Behind the metal frame of a prosthetic ankle, this cover closes the room that holds a motor 45.4 mm across. Positions are (back, up) in mm from the ankle axis. The frame, 52 mm wide, ends along a curve through (14, 26), (17, 44), (24, 66), (34, 86) and (39, 98). It offers M3 threads at (34.5, 90.5), 20.3 each side, in round seats of 7.9, and 2.8 holes with floors at (9.5, 11.5), 20.5 each side. The motor's lower rear edge lies at (63, 50). Below it a rubber bellows, 40 across, and a lug on a 51 arm swing up to 28° above level. The cover also carries a 7 mm battery socket with two flats 6.3 apart, high at the back. It may reach 80 back. It faces knocks and dust, and comes off for service; 1,000 a year.

It is a deep, curved shell with posts and pegs, so it is moulded in PC-ABS and painted. The wall is 1.8 mm. The shell is drafted along one pull, straight back, with 1.5° on the sides.

The back reaches 70 mm, so the inside of the wall lies about 5 mm further back than the motor's edge. The lower edge climbs from 8 mm up at the frame to about 55 mm at the back, so the bellows and the lug swing free beneath it. The motor's lower rear edge hangs about 4.5 mm below the cover there: it stays bare to knocks, and the room is open to dust from below. The lower edge must come down to about 47 mm at the back, 3 mm below the motor's edge. The lug's pin rises to 51 × sin 28° = 24 mm and its rim, 9 mm further out, to about 33; the bellows is narrower than the motor; so both still swing free. The opening they swing in has to stay, so the circuit board in the room must be lacquered against dust.

Two 2.5 mm pegs at the lower tips reach into the frame's holes, so only the top needs screws. There, 7.6 mm spigots sit in the frame's seats, and the M3 screws clamp 6 mm of solid plastic. Their heads lie in wells.

The socket sits in its own well, 9 mm to one side of the centre, in a hole with two flats that stop it turning when a plug is pushed in.

The part in CadQuery (millimetres):

```python
"""Rear cover."""

from math import copysign, cos, hypot, radians, sin, sqrt, tan
import cadquery as cq

HALF_W = 26
SIDE_R = 2000
SIDE_Z = 45
BOSS_R = 13.4
SEAM = [(BOSS_R, 0), (14.3, 26), (16.6, 44), (24.4, 66), (34.5, 86), (39, 98)]
CROWN = [(32.5, 108), (22, 113), (8, 116)]
COVER_LAND_Y, PEG_FLOOR_Y = 34.5, 9.5
COVER_ROWS = [(4, 45, 70), (12, 45, 70), (20, 45, 70), (28, 45, 70), (36, 45, 70), (44, 45, 70), (52, 45, 70), (60, 45, 70), (68, 44.5, 69.5),
              (76, 43.5, 68), (84, 42, 64.5), (91, 39.8, 56.4), (96.5, 38.3, 48.6), (101.5, 37, 41.5)]
COVER_EDGE = [(17.6, 10), (22.5, 21.5), (29, 31.5), (40, 44), (53, 51.3), (76, 55.5)]
COVER_TIP_Z, COVER_WALL, COVER_DRAFT, SEAM_GAP = 8.4, 1.8, 1.5, 0.05  # height of the lower tips, wall, draft in degrees, gap along the frame
COVER_SCREW = 3
COVER_SCREW_AT = (20.3, 90.5)
COVER_SEAT_Y = 40.5
COVER_POST_D = 8.6
COVER_WELL_D = 6
COVER_SPIGOT_D = 7.6
PEG_AT = (20.5, 11.5)
PEG_D = 2.5
PEG_L = 3
SOCKET_AT = (-9, 93.5)
SOCKET_Y = 52
SOCKET_D = 7
SOCKET_FLATS = 6.3
SOCKET_WELL_D = 9.6


def heading(angle):
    return (cos(radians(angle)), sin(radians(angle)))


def half_width(z):
    return HALF_W - SIDE_R + sqrt(SIDE_R**2 - (z - SIDE_Z) ** 2)


def seam_line(gap=0.0):
    """The frame's back in side view, from the ankle boss up and over its crown."""
    return (
        cq.Workplane("YZ", origin=(0, gap, 0))
        .spline(SEAM, tangents=[(0, 1), heading(72)], scale=False)
        .spline([SEAM[-1], *CROWN], tangents=[heading(112), heading(172)], scale=False)
    )


def seam_y(z):
    """Where the frame's back lies at height z."""
    seam = seam_line().end().val()
    low, high = 0.0, 1.0
    for _ in range(40):
        middle = (low + high) / 2
        if seam.positionAt(middle).z < z:
            low = middle
        else:
            high = middle
    return seam.positionAt(low).y


COVER_SPOTS = [(side * COVER_SCREW_AT[0], COVER_SCREW_AT[1]) for side in (-1, 1)]
PEG_SPOTS = [(side * PEG_AT[0], PEG_AT[1]) for side in (-1, 1)]


def cover_section(z, start, back, wall):
    """A level section: two sides that run on from the frame's and lean in by the draft, and a round back."""
    lean, front, bulge = tan(radians(COVER_DRAFT)), 0, 0.55
    seam = seam_y(min(z, SEAM[-1][1] - 1))
    x0, x1 = (half_width(z) - wall - (y - seam) * lean for y in (front, start))
    depth = back - start
    half = [
        cq.Vector(x1, start, z),
        cq.Vector(x1 - bulge * depth * lean, start + bulge * depth, z),
        cq.Vector(bulge * x1, back, z),
        cq.Vector(0, back, z),
    ]
    other = [cq.Vector(-p.x, p.y, p.z) for p in half[::-1]]
    right, left = cq.Vector(x0, front, z), cq.Vector(-x0, front, z)
    return cq.Wire.assembleEdges([
        cq.Edge.makeLine(right, half[0]),
        cq.Edge.makeBezier(half),
        cq.Edge.makeBezier(other),
        cq.Edge.makeLine(other[-1], left),
        cq.Edge.makeLine(left, right),
    ])


def cover_body(wall=0.0):
    """The cover's outside, or with a wall the room inside it."""
    sections = []
    for k, (z, start, back) in enumerate(COVER_ROWS):
        below, above = COVER_ROWS[max(k - 1, 0)], COVER_ROWS[min(k + 1, len(COVER_ROWS) - 1)]
        inward = wall * hypot(1, (above[2] - below[2]) / (above[0] - below[0]))
        sections.append(cover_section(min(z, COVER_ROWS[-1][0] - wall), start - inward + wall, back - inward, wall))
    return cq.Workplane(obj=cq.Solid.makeLoft(sections))


def ahead_of_seam(reach=60):
    """All that lies on the frame's side of the seam."""
    return (
        seam_line(SEAM_GAP)
        .lineTo(-20, CROWN[-1][1])
        .lineTo(-20, -10)
        .lineTo(SEAM[0][0], -10)
        .close()
        .extrude(reach, both=True)
    )


def below_edge(reach=60):
    """All that lies under the cover's lower edge, where the lug and the bellows swing."""
    return (
        cq.Workplane("YZ")
        .spline(COVER_EDGE, tangents=[heading(62), heading(8)], scale=False)
        .lineTo(COVER_EDGE[-1][0], -5)
        .lineTo(5, -5)
        .lineTo(5, COVER_TIP_Z - 2)
        .lineTo(COVER_EDGE[0][0] - 1.2, COVER_TIP_Z)
        .close()
        .extrude(reach, both=True)
    )


def cone_along_y(x, z, y0, y1, d0, draft):
    """A boss or bore along the pull, d0 across at y0, which widens by draft toward y1."""
    d1 = d0 + 2 * abs(y1 - y0) * tan(radians(draft))
    return cq.Workplane(obj=cq.Solid.makeCone(
        d0 / 2, d1 / 2, abs(y1 - y0), cq.Vector(x, y0, z), cq.Vector(0, copysign(1, y1 - y0), 0)
    ))


def cover_outside():
    """The outside with the socket's boss, down to the lower edge."""
    top = cq.Plane(origin=(0, 30, COVER_ROWS[-1][0]), xDir=(1, 0, 0), normal=(0, tan(radians(COVER_DRAFT)), 1))
    return (
        cover_body()
        .union(cone_along_y(*SOCKET_AT, SOCKET_Y + 2, 36, SOCKET_WELL_D + 3, 3))
        .cut(below_edge())
        .cut(cq.Workplane(top).rect(200, 200).extrude(50))
    )


def cover_inside():
    """The room inside, less the screw posts, the pads at the tips and the floor of the socket's well."""
    inside = cover_body(COVER_WALL)
    for x, z in COVER_SPOTS:
        inside = inside.cut(cone_along_y(x, z, 25, 70, COVER_POST_D - 0.4, 1))
    inside = inside.cut(cone_along_y(*SOCKET_AT, SOCKET_Y - COVER_WALL, 70, SOCKET_WELL_D + 3, 2))
    inside = inside.union(cone_along_y(*SOCKET_AT, SOCKET_Y - COVER_WALL, 30, SOCKET_WELL_D + 0.6, 1))
    for x, z in PEG_SPOTS:
        inside = inside.cut(cone_along_y(x + copysign(2.2, x), z - 1.5, 5, 28, 9, 1.5))
    return inside.cut(below_edge())


def cover_holes():
    """The wells of the screws and of the socket, open to the back; two flats in its hole key the socket."""
    holes = [cone_along_y(x, z, COVER_SEAT_Y, 70, COVER_WELL_D, 1) for x, z in COVER_SPOTS]
    holes += [cone_along_y(x, z, COVER_LAND_Y - 1, COVER_SEAT_Y + 1, COVER_SCREW + 0.35, 0.6) for x, z in COVER_SPOTS]
    flats = cq.Workplane("XY", origin=(SOCKET_AT[0], SOCKET_Y, SOCKET_AT[1])).box(SOCKET_FLATS + 0.1, 10, 10)
    key = flats.intersect(cone_along_y(*SOCKET_AT, SOCKET_Y - 3, SOCKET_Y + 1, SOCKET_D + 0.1, 1))
    return [*holes, cone_along_y(*SOCKET_AT, SOCKET_Y, 70, SOCKET_WELL_D, 2), key]


def cover_pegs():
    """The pegs at the tips, and the spigots through which the screws clamp square onto the frame."""
    pegs = [cone_along_y(x, z, PEG_FLOOR_Y + 1, PEG_FLOOR_Y + 2 + PEG_L, PEG_D, 0.6) for x, z in PEG_SPOTS]
    return pegs + [cone_along_y(x, z, COVER_LAND_Y, COVER_SEAT_Y - 1, COVER_SPIGOT_D, 0.6) for x, z in COVER_SPOTS]


def make_rear_cover():
    cover = cover_outside().cut(cover_inside()).cut(ahead_of_seam())
    for peg in cover_pegs():
        cover = cover.union(peg)
    for hole in cover_holes():
        cover = cover.cut(hole)
    return cover


result = make_rear_cover()
```
